An arch over a robot's hose reel carries its water cannon. This is the base under the arch's front post, lying on the hull's lid. Positions are forward from the reel's axis and sideways from the centre line.

- Post: aluminium box, 80 mm fore and aft by 50 across, centred 375 forward. It is hollow and must be able to drain in the paint shop.
- A guard, 370 mm wide, stands with its face at 480; two braces in front of it, at ±176, reach 555. The guard's top, 302 above this plate, reaches back to the post and is welded to it.
- Hull frame threads: M8 at (340, ±165) and (535, ±165). Lid threads: M6 at (535, ±100).
- The reel's bed plate, 5 mm thick, ends at a 329 mm radius.
- The lid is free to 189 on each side, where its own screws begin, and up to 615 forward.
- Sideways jet recoil puts 100 N m on the post's foot.
- Outdoors and wet. Make 20 a year.

The post stands on a narrow base, 50 mm across, while the bolts that hold it are 330 apart. The plate has to carry the moment out to them. At 100 N m each side sees 100 / 0.33 = 303 N. At the post's side, 140 mm from the bolts, that makes 42.4 N m, which enters the plate along the post's 80 mm only: 42,400 / (80 × 5² / 6) = 127 MPa. Beside a weld 5052 yields at some 65 to 90 MPa, so the plate can't do this alone. The guard has to take the moment: welded to the post 302 mm up, it steadies it there with 100 / 0.302 = 331 N, and its wide foot and the braces lead the load out to the front bolts.

So I use 5 mm 5052-H32, laser cut, level with the reel's bed plate and weldable to post and guard. It is 376 mm wide and ends at 562 forward, 7 mm beyond the braces, for their welds. The rear edge is an arc of 330 mm radius, 1 mm clear of the bed.

Four 9 mm holes reach the hull's frame. Two of 6.6 mm fix it to the lid alone, so that both can be lifted off together. A 20 mm hole under the post drains it in the paint shop; on the robot the lid covers it.

The part in CadQuery (millimetres):

```python
"""Front foot. x is sideways from the centre line and y forward from the hull's rear face, with the reel's axis at y = 450; the underside is at z = 0."""

import cadquery as cq

CLEAR = {3: 3.4, 4: 4.5, 5: 5.5, 6: 6.6, 8: 9, 10: 11, 12: 13.5}
BOLT_X = 165
FRONT_BOLTS = [(x, y) for y in (790, 985) for x in (-BOLT_X, BOLT_X)]
FRONT_FOOT_SCREWS = [(-100, 985), (100, 985)]  # keep the arch on the lid when both are lifted off
REEL_Y = 450
PLATE_W, PLATE_T, SEAM_R = 376, 5, 330
FOOT_FRONT = 1012
FRONT_POST_Y = 825


def foot_plate(y0, y1):
    """Ends in the round seam under the reel."""
    seam = cq.Workplane("XY").center(0, REEL_Y).circle(SEAM_R).extrude(PLATE_T)
    return (
        cq.Workplane("XY")
        .center(0, (y0 + y1) / 2)
        .rect(PLATE_W, y1 - y0)
        .extrude(PLATE_T)
        .edges("|Z")
        .fillet(8)
        .cut(seam)
        .edges("|Z")
        .edges("<Y")
        .fillet(2)
    )


result = (
    foot_plate(REEL_Y + SEAM_R / 2, FOOT_FRONT)
    .faces(">Z")
    .workplane(origin=(0, 0, PLATE_T))
    .pushPoints(FRONT_BOLTS)
    .hole(CLEAR[8])
    .pushPoints(FRONT_FOOT_SCREWS)
    .hole(CLEAR[6])
    .pushPoints([(0, FRONT_POST_Y)])
    .hole(20)  # drains the arch in the paint shop
)
```
